Each thrust pipe of a boring machine has a plate at both ends. Five pipes a machine, so forty plates a year.

Datum: the pipe's axis, x up, y toward its open side, angles from x toward y.

- Shell: rolled, 690 mm bore
- Coupling pieces, 124 mm wide, at top and bottom from 150 mm outward. Torque loads each with 52 kN sideways.
- Tubes to hold: 168 mm at (0, 0) and (0, -190), 90 mm at (-160, -165)
- Supply chain: two strands 62 mm wide at x = ±130, with hoses between them. Nothing lies below y = 175, the underside of the outer hose, which is 20 mm thick and leaves the boring unit at (82, 185). It already hangs in place when the pipe is swung in sideways, and must find its way in.
- A removable cover over it, seated at radius 352 from 49 to 131 degrees: M10 screws at 53 and 126, an 8 mm dowel at 58

The pipe passes 700 kN of thrust.

Much of this plate is openings for its neighbours, so it is plasma-cut in one pass from 30 mm S355. Only the cover's holes are drilled, after welding.

The thickness suits the M10 threads in the edge, which keep 10 mm of steel on each side. A coupling piece stands 1 mm clear of its notch at each side, so its welds carry the torque. A 5 mm weld along the 163 mm straight part of each side bears 52,000 / (2 × 163 × 5) = 32 MPa, which is little for S355.

The chain's notch is 330 mm wide, 4 mm wider than the strands on each side. Its lower edge flares out by 35 degrees from y = 270, to guide the chain in as the pipe arrives.

The notch's floor is at y = 165, which clears the outer hose by 10 mm. A floor at y = 185 would be 10 mm too high for this hose, which the first pipe behind the unit would catch on its edge. The channel's floor between the two plates has to lie level with the notch's: its designer is asked to set its top at y = 165 too, where it is 604 mm wide.

The rim is 1 mm smaller in radius than the shell, with short lands to centre it. Under the cover it rises to radius 352 as a seat.

The tube holes have 1 mm of room and three flats, which centre tubes as delivered.

CAD program (build123d, mm):

```python
"""Pipe end."""

import math
from build123d import *

PITCH = {3: 0.5, 6: 1, 8: 1.25, 10: 1.5, 12: 1.75, 16: 2, 20: 2.5, 24: 3}  # ISO metric coarse
TAP_DRILL = {3: 2.5, 6: 5, 8: 6.8, 10: 8.5, 12: 10.2, 16: 14, 20: 17.5, 24: 21}
FIT = 0.1
WELD_GAP = 1
LANDS, LAND_ARC = (40, 140, 220, 320), 3  # a plate touches its shell only on these, which the fitter dresses
COVER_GAP = 1
COVER_GAP_ARC = 0.2
PEG_D = 8
PEG_IN = 17
DUCT_D = 168
SHIELD_R = 360
LATCH_W = 124
LATCH_FROM = 150
END_T = 30
LOCK_Z = (55, 180)
LOCK_WINDOWS = [(123, 143, *LOCK_Z), (217, 237, *LOCK_Z)]  # from angle, to angle, from z, to z
PIPE_L = 750
PIPE_T = 15
PIPE_COVER_T = 8
PIPE_PEG = 58
PIPE_DUCTS = ((0, 0), (0, -190))
PIPE_VENT = (-160, -165)
PIPE_VENT_D = 90
PIPE_CHANNEL = 165  # the notch's floor, 10 under the outer hose
PIPE_NOTCH, PIPE_OPENING, PIPE_EARS, PIPE_EAR_L, PIPE_COVER_SCREWS = 165, (62.5, LOCK_WINDOWS[0][0]), (49, 131), LOCK_Z[0], (53, 126)  # the chain is laid in under a cover
NOTCH_LEAD = (270, 35)  # from, degrees: the notch's lower edge flares, to find the chain


def sin(degrees):
    return math.sin(math.radians(degrees))


def cos(degrees):
    return math.cos(math.radians(degrees))


def polar(radius, degrees, about=(0, 0)):
    return about[0] + radius * cos(degrees), about[1] + radius * sin(degrees)


def frame(origin=(0, 0, 0), z=(0, 0, 1), x=None):
    """A place whose z and x point as given."""
    return Location(Plane(origin, x_dir=x, z_dir=z))


def outline(*corners, mode=Mode.ADD):
    """A polygon in the open sketch; a third number rounds its corner."""
    face = Face(Wire.make_polygon([c[:2] for c in corners]))
    for x, y, radius in (c for c in corners if len(c) == 3):
        face = face.fillet_2d(radius, [face.vertices().sort_by_distance((x, y, 0))[0]])
    add(face, mode=mode)


def sector(inner, outer, start, end, about=(0, 0), mode=Mode.ADD):
    """Part of a ring."""
    arcs = [Edge.make_three_point_arc(*(polar(r, a, about) for a in (start, (start + end) / 2, end))) for r in (inner, outer)]
    ends = [Edge.make_line(polar(inner, a, about), polar(outer, a, about)) for a in (start, end)]
    add(Face(Wire([arcs[0], ends[1], arcs[1], ends[0]])), mode=mode)


def shell_disc(radius, lands=LANDS):
    """A plate that is welded into a rolled shell of this bore."""
    Circle(radius - WELD_GAP)
    for angle in lands:
        sector(radius - 2 * WELD_GAP, radius - FIT, angle - LAND_ARC, angle + LAND_ARC)


def tube_holes(diameter, spots=((0, 0),)):
    """With room for a tube as it comes; three flats, which the fitter dresses, centre it."""
    hole = Circle(diameter / 2 + WELD_GAP, mode=Mode.PRIVATE) & RegularPolygon(diameter / 2 + FIT, 3, major_radius=False, mode=Mode.PRIVATE)
    with Locations(*spots):
        add(hole, mode=Mode.SUBTRACT)


def round_bar(diameter, start, end, places=(Location(),), mode=Mode.ADD):
    """A cylinder along each place's z."""
    with Locations(*(at * Pos(0, 0, (start + end) / 2) for at in places)):
        Cylinder(diameter / 2, abs(end - start), mode=mode)


def bore(diameter, start, end, places=(Location(),)):
    round_bar(diameter, start, end, places, Mode.SUBTRACT)


def blind(diameter, depth, places):
    """A drilled hole with its point, down from each place."""
    bore(diameter, -depth, 0, places)
    with Locations(*(at * Location((0, 0, -depth), (180, 0, 0)) for at in places)):
        Cone(diameter / 2, 0, diameter / 2 * sin(31) / cos(31), align=(Align.CENTER, Align.CENTER, Align.MIN), mode=Mode.SUBTRACT)


def tapped(size, depth, places):
    """A blind thread, drilled three pitches deeper."""
    blind(TAP_DRILL[size], depth + 3 * PITCH[size], places)
    bore(size, -depth, 0, places)


def radial(radius, angles, heights):
    """Places on a shell, with z outward."""
    return [frame((*polar(radius, a), z), (cos(a), sin(a), 0)) for a in angles for z in heights]


PIPE_COVER = {"length": PIPE_L - 2 * COVER_GAP, "arc": (PIPE_EARS[0] + COVER_GAP_ARC, PIPE_EARS[1] - COVER_GAP_ARC)}
PIPE_COVER["windows"] = [(*side, PIPE_EAR_L - 2 * COVER_GAP, PIPE_L - PIPE_EAR_L) for side in ((PIPE_EARS[0], PIPE_OPENING[0] + COVER_GAP_ARC), (PIPE_OPENING[1] - COVER_GAP_ARC, PIPE_EARS[1]))]
PIPE_IN = SHIELD_R - PIPE_T
PIPE_COVER_R = SHIELD_R - PIPE_COVER_T


def cover_seat(radius, angles, peg, z):
    """A cover's threads and its dowel's hole, in a plate's edge."""
    tapped(10, 20, radial(radius, angles, [z]))
    blind(PEG_D, PEG_IN + 2, radial(radius, [peg], [z]))


def latch_outline(gap, mode=Mode.ADD):
    """A latch stands on the floor of its notch, with a gap at each side."""
    half = LATCH_W / 2 + gap
    outline((LATCH_FROM, -half, 25), (SHIELD_R + 10, -half), (SHIELD_R + 10, half), (LATCH_FROM, half, 25), mode=mode)


def latch_notches():
    for turn in (0, 180):
        with Locations(Rot(0, 0, turn)):
            latch_outline(WELD_GAP, Mode.SUBTRACT)


with BuildPart() as plate:
    with BuildSketch():
        shell_disc(PIPE_IN)
        sector(PIPE_IN - 5, PIPE_COVER_R, *PIPE_COVER["arc"])
        latch_notches()
        flare = (-PIPE_NOTCH, NOTCH_LEAD[0])
        outline((PIPE_NOTCH, PIPE_CHANNEL), (PIPE_NOTCH, SHIELD_R), polar(SHIELD_R / 3, 90 + NOTCH_LEAD[1], flare), flare, (-PIPE_NOTCH, PIPE_CHANNEL), mode=Mode.SUBTRACT)
        tube_holes(DUCT_D, PIPE_DUCTS)
        tube_holes(PIPE_VENT_D, [PIPE_VENT])
    extrude(amount=END_T)
    cover_seat(PIPE_COVER_R, PIPE_COVER_SCREWS, PIPE_PEG, END_T / 2)

result = plate.part
```
